- Keeps the rear end wall of a ceiling air conditioner from sweating: 12 °C air inside, 27 °C at 60 % humidity outside (dew point 18.6 °C).
- Datum: cabinet's rear bottom edge; y forwards, z up, on the wall's inner face.
- The wall runs from z 3 to 365 and from the rear corner at y 2 to y 366.5. A thin strip behind its front edge carries on to an inward lip at y 385.5.
- A bolt plate, 36 × 110 mm, is fixed to the wall at y 63, z 179. It gets its own pad later.
- Screw points stick through at (y, z) = (68, 354), (305, 354), (68, 11), (300, 11) and (375.5, 105).
- A drain pan stands 9.5 mm from the wall. Its 22 mm stub passes out at y 90, z 18. An ear comes within 0.4 mm of the wall at y 345 to 346, up to z 40.
- 3,000 a year.

The wall's skin must stay above 18.6 °C. Closed-cell foam 5 mm thick should hold it at about 21 °C, an estimate to be tested. A 10 mm sheet would foul the drain pan, which leaves 9.5 mm.

The foam is self-adhesive and cut with a steel-rule die, so every cut-out is a plain rectangle or circle. The sheet is 382 × 359 mm. It starts 1 mm from the rear corner and runs over the strip to 0.5 mm from its lip, which covers the seam as well.

- A 38 × 112 mm window leaves 1 mm round the bolt plate.
- Two notches in the lower edge let the drain stub and the pan's ear through. The stub's is 22 mm wide, so the foam closes on it.
- Holes of 5 mm clear the five screw points, which would otherwise push the foam off the wall.

The part in CadQuery (millimetres):

```python
"""Left lining.

x and y here are the brief's y and z. z points out of the cabinet: the glued face is at z = 5, the free face at z = 0.
"""

import cadquery as cq

HEIGHT = 368
T = 1
GAP = 1
KNEE = 2 * T
WALL_Z = (3, HEIGHT - 3)
SEAM = 367
DOOR_Y = SEAM + GAP / 2
DOOR_SCREW_EDGE, DOOR_SCREW_Z = 8, 105
JAMB_W = 38
FOAM = 5
TRAY_LIFT = 5
DOOR_Z = (T + TRAY_LIFT, WALL_Z[1])
HANGER_Z = 215
HANGER_Y = 63
BOLT_DROP = (17, 55)
NUT_PLATE = (36, 110)
PAN_Y = (6, 346)
PAN_RIM = 40
DRAIN_D = 22
DRAIN_Y = 90
DRAIN_Z = 18
TOP_Z, LOW_Z = HEIGHT - 14, 11


def rounded(u, v, radius):
    """A foam-thick block over these two spans, with rounded corners."""
    return (
        cq.Workplane("XY")
        .box(u[1] - u[0], v[1] - v[0], FOAM, centered=False)
        .edges("|Z")
        .fillet(radius)
        .translate((u[0], v[0], 0))
    )


JAMB_LIP = DOOR_Y + JAMB_W / 2
NUT_MIDDLE = HANGER_Z - sum(BOLT_DROP) / 2
NUT_W, NUT_H = NUT_PLATE[0] + 2, NUT_PLATE[1] + 2

nut_window = rounded(
    (HANGER_Y - NUT_W / 2, HANGER_Y + NUT_W / 2),
    (NUT_MIDDLE - NUT_H / 2, NUT_MIDDLE + NUT_H / 2),
    1,
)
drain_notch = rounded((DRAIN_Y - DRAIN_D / 2, DRAIN_Y + DRAIN_D / 2), (0, DRAIN_Z + DRAIN_D / 2), 1)
pan_notch = rounded((PAN_Y[1] - 3, PAN_Y[1] + 2), (0, PAN_RIM + 2), 1)

screws = [
    (68, TOP_Z),
    (305, TOP_Z),
    (68, LOW_Z),
    (300, LOW_Z),
    (DOOR_Y + DOOR_SCREW_EDGE, DOOR_SCREW_Z),
]
screw_holes = cq.Workplane("XY").pushPoints(screws).circle(FOAM / 2).extrude(FOAM)

result = (
    rounded((T + KNEE, JAMB_LIP - T - GAP / 2), DOOR_Z, 2)
    .cut(nut_window)
    .cut(drain_notch)
    .cut(pan_notch)
    .cut(screw_holes)
)
```
